Design the outer side of a welded, oil-filled box that rocks on a pivot and carries two chain-driven wheels. Datum: the pivot axis.

- Wheel axles: 310 mm to each side, 90 mm below. Each hub's 118 mm sprocket passes through this plate, and the hub slides 8 mm outward on a 122 mm spigot.
- Each hub's four M10 bolts, on a 110 mm square centred 314 mm out, screw into a 10 mm pad welded outside, and their tips stand 4 mm through it.
- Five M12 bolts on a 170 mm circle, one straight below the pivot.
- A 4 mm cross wall under the pivot has a 60 mm wide tab, centred 136.5 mm down, to be welded into this plate.
- The roof peaks 103 mm above the pivot and falls 12° each way. Underside 180 mm below; half-length at most 450 mm.
- A fitter's hand must reach both chains from this side, and the opening must seal against oil.
- Worst wheel load 4.1 kN, 143 mm outside the plate.
- 1,200 a year.

So many openings in one flat part call for laser cutting, here in 4 mm S355. The pads spread the hubs' load, so the plate itself can stay thin.

It is 864 mm long, which leaves 122 mm beyond each axle for chain and hub. Its top follows the roof's two slopes.

- The hub openings are 122.4 mm wide and lengthened by 8 mm. They match the openings in the pads, which guide the spigots, and let a sprocket pass.
- The hub bolts get 11 mm clearance holes, and the M12 bolts 13 mm.
- A slot 4.4 mm wide takes the cross wall's tab, which is welded from outside because the box is closed by then.
- Two hand holes, 74 × 116 mm with 25 mm corners, lie 150 mm out and 40 mm down, in the free area between pivot bolts and hubs. Each has six M5 threads for a gasketed cover. At 0.8 mm pitch, 4 mm of plate gives five turns. These threads run right through into the oil, where the gasket can't seal them, so the screws go in with a low-strength thread sealant, which still lets them be undone. It is put on afresh whenever a cover has been off.

The model, in CadQuery:

```python
"""Outer plate."""

import math
import cadquery as cq

SIDES = (1, -1)  # right, left
BED_TOP = 965
WALL_H = 400
TUBE = 40
FLOOR_T = 2
SILL_Z = BED_TOP - WALL_H
GATE_GAP = 2
FLOOR_Z = SILL_Z - GATE_GAP
BEARER_Z = FLOOR_Z - FLOOR_T - TUBE  # underside
RAIL_Z = 277
RAIL = 50
RAIL_TOP = RAIL_Z + RAIL
BUFFER_H = 20
UPPER_TOP = BEARER_Z - BUFFER_H
AXLE_Z = 290
PIVOT_TUBE_D = 106
PIVOT_Z = RAIL_TOP + PIVOT_TUBE_D / 2
RISE = PIVOT_Z - AXLE_Z
HALF_SPAN = 310
ROCK = 12
BEAM_T = 4
STRIP_T = 2
BEAM_BOTTOM = 200 - PIVOT_Z
BEAM_OVERHANG = 122
BEAM_END = HALF_SPAN + BEAM_OVERHANG
BEAM_PEAK = (UPPER_TOP - BUFFER_H - PIVOT_Z) / math.cos(math.radians(ROCK))  # the roof lies level on its buffer at full rock
BEAM_EAVE = BEAM_PEAK - BEAM_END * math.tan(math.radians(ROCK))
ROOF_R = 6
HATCH = (74, 116)
HATCH_R = 25
HATCH_AT = (150, -40)
HATCH_SCREWS = (90, 64)
WEB_T = 4
WEB_TAB = 60
SPIGOT_HOLE = 122.4
TIE_CIRCLE = 170
TIE_COUNT = 5
TIE_D = 20
TIE_HOLE = 13
HUB_BOLTS = 110
HUB_TRAVEL = 8


def circle_of(d, count, start):
    return [(d / 2 * math.cos(math.radians(start + 360 * k / count)), d / 2 * math.sin(math.radians(start + 360 * k / count))) for k in range(count)]


TIES = circle_of(TIE_CIRCLE, TIE_COUNT, -90)
HUB_HOLES = [(a * HUB_BOLTS / 2, b * HUB_BOLTS / 2) for a in SIDES for b in SIDES]


def beam_side():
    """What the two side plates share; the pivot is the origin."""
    return (
        cq.Workplane("XY")
        .polyline([(-BEAM_END, BEAM_BOTTOM), (BEAM_END, BEAM_BOTTOM), (BEAM_END, BEAM_EAVE), (0, BEAM_PEAK), (-BEAM_END, BEAM_EAVE)])
        .close()
        .extrude(BEAM_T)
        .edges("|Z")
        .edges(">Y")
        .fillet(ROOF_R + STRIP_T)
        .faces(">Z")
        .workplane(origin=(0, 0, 0))
        .pushPoints(TIES)
        .hole(TIE_HOLE)
    )


PAD_OFF = HALF_SPAN + HUB_TRAVEL / 2
PADS = [(-PAD_OFF, -RISE), (PAD_OFF, -RISE)]
HATCHES = [(end * HATCH_AT[0], HATCH_AT[1]) for end in SIDES]
HATCH_PLACES = [(a * HATCH_SCREWS[0] / 2, b * HATCH_SCREWS[1]) for a in SIDES for b in (-1, 0, 1)]
OUTER_PLATE_HOLES = [(x + a, y + b) for x, y in HATCHES for a, b in HATCH_PLACES]  # M5, open to the oil: the screws go in with thread sealant
BULKHEAD_H = -(TIE_CIRCLE + TIE_D) / 2 - BEAM_BOTTOM - STRIP_T
BULKHEAD_Y = BEAM_BOTTOM + STRIP_T + BULKHEAD_H / 2


def outer_plate_blank():
    hatches = (
        cq.Workplane("XY")
        .pushPoints(HATCHES)
        .rect(*HATCH)
        .extrude(BEAM_T)
        .edges("|Z")
        .fillet(HATCH_R)
    )
    return (
        beam_side()
        .cut(hatches)
        .faces(">Z")
        .workplane(origin=(0, 0, 0))
        .pushPoints(PADS)
        .slot2D(HUB_TRAVEL + SPIGOT_HOLE, SPIGOT_HOLE)
        .cutThruAll()
        .pushPoints([(x + a, y + b) for x, y in PADS for a, b in HUB_HOLES])
        .hole(11)
        .pushPoints([(0, BULKHEAD_Y)])
        .slot2D(WEB_TAB + WEB_T + 0.4, WEB_T + 0.4, 90)
        .cutThruAll()
    )


result = (
    outer_plate_blank()
    .faces(">Z")
    .workplane(origin=(0, 0, 0))
    .pushPoints(OUTER_PLATE_HOLES)
    .hole(5)
)
```
